The elbow joint of a robot arm needs a hollow motor shaft. Measure from its gear end, z = 0. These sit on it:

- Wave generator, bore 24, z = 0 to 10, pressed
- Ball bearings 25 x 37 x 7, at z = 12 to 19 and 42.4 to 49.4
- Magnet rotor, bore 40, z = 19.6 to 41.6, bonded
- Brake hub, bore 24, z = 51.4 to 62.9, pressed
- Encoder ring, bore 24.08, z = 63 to 66, bonded

A cable tube of 15 mm outside passes right through and turns far more slowly. A thin bearing, 21 outside and 4 wide, steadies it inside the shaft's rear end; it is bonded and must not be pinched.

The shaft runs at up to 3000 rpm and carries at most 2 N m, when the brake holds. Grease is present at the gear end. Fifty are needed each year.

Everything slides on from the two ends, so the shaft is thickest in the middle and steps down both ways: 39.96 mm under the magnets, 25.01 mm at the bearings, 24.04 mm at the ends. The bearings pass the ends freely and grip only on their journals. Shoulders of 27.5 mm stop them.

It is turned from quenched and tempered C45 bar, and the journals and ends are ground, because press fits of 0.01 to 0.04 mm need a true surface.

The bore is 19 mm, 2 mm clear of the cable tube all round. Torque hardly loads the wall: 2 N m on a 24 x 19 mm section gives 1.2 MPa. The press fits load it far more. Under the wave generator, whose steel plug is 45 mm across, 0.04 mm of interference presses with 57 MPa and puts about 300 MPa round the bore. Normalised C45 yields at 305 MPa, which leaves nothing for tolerances; quenched and tempered bar of this size yields at 370 MPa.

The delicate place is the rear end, where the seat for the tube's bearing leaves a wall of 1.5 mm. The pressed brake hub overlaps that seat by 0.9 mm and squeezes it. The seat is therefore bored to 21.04 mm, which leaves room for retaining compound and keeps the thin ring free.

The model, in FreeCAD:

```python
"""Rotor shaft 25. z counts from the joint's output face, so the shaft's gear end lies at z = 36.8."""

import FreeCAD as App
import Part
from FreeCAD import Vector

SLIP = 0.04
LEAD_IN = 0.4


class Rear:
    """What the joints of one class share behind the motor"""

    def __init__(self, steady, bearing, brake, tight, play):
        self.steady = steady  # the rotor shaft's bore; outside and width of the bearing in it that steadies the tube
        self.bearing = bearing  # name, bore, outside, width
        self.brake = brake  # diameter, height, flat, screw circle, N m, grams
        self.tight = tight  # interference at the rotor shaft's ground ends
        self.play = play  # of the tube bearing's seat in the rotor shaft and of the tube's journal, before the brake's hub is pressed on over them


class Joint:
    """One size of joint cartridge; z runs inward from the output face"""

    def __init__(self, rear, bearing, cup, motor, body):
        self.rear = rear
        self.bearing = bearing  # inner ring's diameter and height, nose, outer ring's height
        self.cup = cup  # pitch circle, length to the spline, spline's width, pilot
        self.motor = motor  # outside, stack, end winding, air gap's diameter, rotor's bore, rim
        self.body = body  # motor case's diameter, its flange's length, extra front wall, shield's thread

        width = self.rear.bearing[3]
        self.spline = self.bearing[1] + self.cup[1]
        self.front = self.spline + self.cup[2]
        self.front_bearing = self.front + 2 + self.body[2]
        self.stack = self.front_bearing + width + 2.6
        self.stack_end = self.stack + self.motor[1]
        self.rear_bearing = self.stack_end + 2.8
        self.brake = self.rear_bearing + width + 1
        self.brake_end = self.brake + self.rear.brake[1]
        self.board = self.brake_end + SPACER


SPACER = 5
READER = 1.4
LARGE = Rear(steady=(19, 21, 4), bearing=("6805", 25, 37, 7), brake=(62, 12, 26, 53, 2, 190), tight=0.04, play=(SLIP, SLIP))
SIZE_25 = Joint(LARGE, bearing=(56, 15, 67, 18), cup=(63.5, 21.8, 10, 66), motor=(70, 18, 5, 51, 40, 2), body=(82, 12, 0, 3))


def outline(corners):
    """A face through corners (x, z); a negative third number chamfers that corner."""
    points, ends = [Vector(c[0], 0, c[1]) for c in corners], []
    for k, (corner, p) in enumerate(zip(corners, points)):
        leg = -corner[2] if len(corner) > 2 else 0
        if leg:
            back = (points[k - 1] - p).normalize()
            on = (points[(k + 1) % len(points)] - p).normalize()
            ends += [p + back * leg, p + on * leg]
        else:
            ends.append(p)
    return Part.Face(Part.makePolygon(ends + ends[:1]))


def turned(profile):
    """Revolves corners (diameter, z) about z."""
    face = outline([(c[0] / 2, *c[1:]) for c in profile])
    return Part.makeSolid(face.revolve(Vector(0, 0, 0), Vector(0, 0, 1), 360).Shells[0])


def rotor_shaft_profile(j):
    _, journal, _, width = j.rear.bearing
    bore, steady, deep = j.rear.steady
    end, seat, low, top = journal - 1 + j.rear.tight, j.motor[4] - SLIP, j.front_bearing + width, j.board - READER
    return [(bore, j.spline), (end, j.spline, -0.3), (end, j.front), (journal + 0.01, j.front), (journal + 0.01, low), (journal + 2.5, low),
            (journal + 2.5, j.stack - 2), (seat, j.stack - 2, -LEAD_IN), (seat, j.stack_end + 2, -LEAD_IN), (journal + 2.5, j.stack_end + 2),
            (journal + 2.5, j.rear_bearing), (journal + 0.01, j.rear_bearing), (journal + 0.01, j.brake + 1), (end, j.brake + 1), (end, top, -0.3),
            (steady + j.rear.play[0], top, -0.2), (steady + j.rear.play[0], top - deep), (bore, top - deep)]


profile = rotor_shaft_profile(SIZE_25)

result = turned(profile)
Part.show(result)
```
